Inside the loop of a rubber track, a cover shields the frame round the drive from stems. One is needed on each side of the machine, 80 a year. Positions are from the drive's axis, rearward and up.

- It lies on a flat tower plate with M8 threads at (-760, -143), (-550, -250), (-300, -250), (-20, -250), (-230, -65) and (-230, -105).
- The drive's drum, 245 across, turns and stands 103 out from that plate.
- The track's inner face runs 200 round the axis, then down to 55 above a roller at (-795, 12). A guard 45 across stands 50 out round that roller's screw.
- The frame beam's top is at -285.
- A lashing lug stands 60 out from the plate, from 5 to 95 behind the axis, and reaches up to -236.
- The cover must come off with drum, guard and lug in place.

The lug decides the shape. It stands in front of the cover's lower edge, so the cover cannot be pulled straight off. It can come out 54 mm, which passes over the roller's guard but stays behind the lug, and then slide forward. The drum must leave it on the way, so its opening is a half circle of 265 mm, open to the rear, with 7.5 to 10 mm of clearance.

The rest is a flat sheet of 3 mm S235, laser cut. With no bends, the same piece turned over fits the other side. Its upper edge follows the track's loop from inside, and its foot stands 4 mm above the beam.

Six 9 mm holes take the M8 screws, three of them along the foot, where stems push hardest. The face has 22 leaning slots, 12 mm wide.

CAD program (CadQuery, mm):

```python
"""Track panel. x runs rearward and z up; the drive's axis is at x 1640, z 600."""

import math
import cadquery as cq


def sin(angle):
    return math.sin(math.radians(angle))


def cos(angle):
    return math.cos(math.radians(angle))


def polar(reach, angle, about=(0, 0)):
    return about[0] + reach * cos(angle), about[1] + reach * sin(angle)


CLEAR = {3: 3.4, 5: 5.5, 6: 6.6, 8: 9, 10: 11, 12: 13.5, 16: 17.5, 20: 22}
CARCASS = 30
LUG = 27
IDLER_R = 200
IDLER_Z = IDLER_R + CARCASS + LUG
SPROCKET = (1640, 600)
TELESCOPE_WALL = 8
ARM_TOP = 40
BEAM_T = 10
BEAM_TOP = IDLER_Z + ARM_TOP + TELESCOPE_WALL + BEAM_T
PANEL_T = 3
PANEL_BOLTS = [(880, 457), (1090, 350), (1340, 350), (1620, 350), (1410, 535), (1410, 495)]
DRUM = 245


def make_track_panel():
    foot, lean = BEAM_TOP + 4, 128
    outline = [(805, foot, 15), (1750, foot, 15), (1765, 385, 15), (1800, 445, 12), (1740, 470, 20), (1640, 470, 0), (1640, 730, 0), (1745, 730, 5),
               (1700, 778, 50), (1600, 780, 200), (905, 650, 15), (900, 545, 30), (790, 440, 25)]
    # slots: (start, reach)
    upper = [((x, 580), (60 + 0.19 * (x - 965)) * 0.86 / sin(lean)) for x in range(965, 1450, 44)]
    lower = [((x, 382), 112) for x in range(1250, 1560, 44)]
    short = [((1206, 382), 30), ((1440, 665), 50)]

    panel = cq.Workplane("XZ").polyline([(x, z) for x, z, r in outline]).close().extrude(PANEL_T / 2, both=True)
    for x, z, r in outline:
        if r:
            panel = panel.edges("|Y").edges(cq.selectors.NearestToPointSelector((x, 0, z))).fillet(r)

    panel = panel.cut(cq.Workplane("XZ").pushPoints(PANEL_BOLTS).circle(CLEAR[8] / 2).extrude(PANEL_T, both=True))
    panel = panel.cut(cq.Workplane("XZ").pushPoints([SPROCKET]).circle((DRUM + 20) / 2).extrude(PANEL_T, both=True))
    for start, reach in upper + lower + short:
        middle = polar(reach / 2, lean, start)
        panel = panel.cut(cq.Workplane("XZ").pushPoints([middle]).slot2D(reach + 12, 12, lean).extrude(PANEL_T, both=True))
    return panel


result = make_track_panel()
```
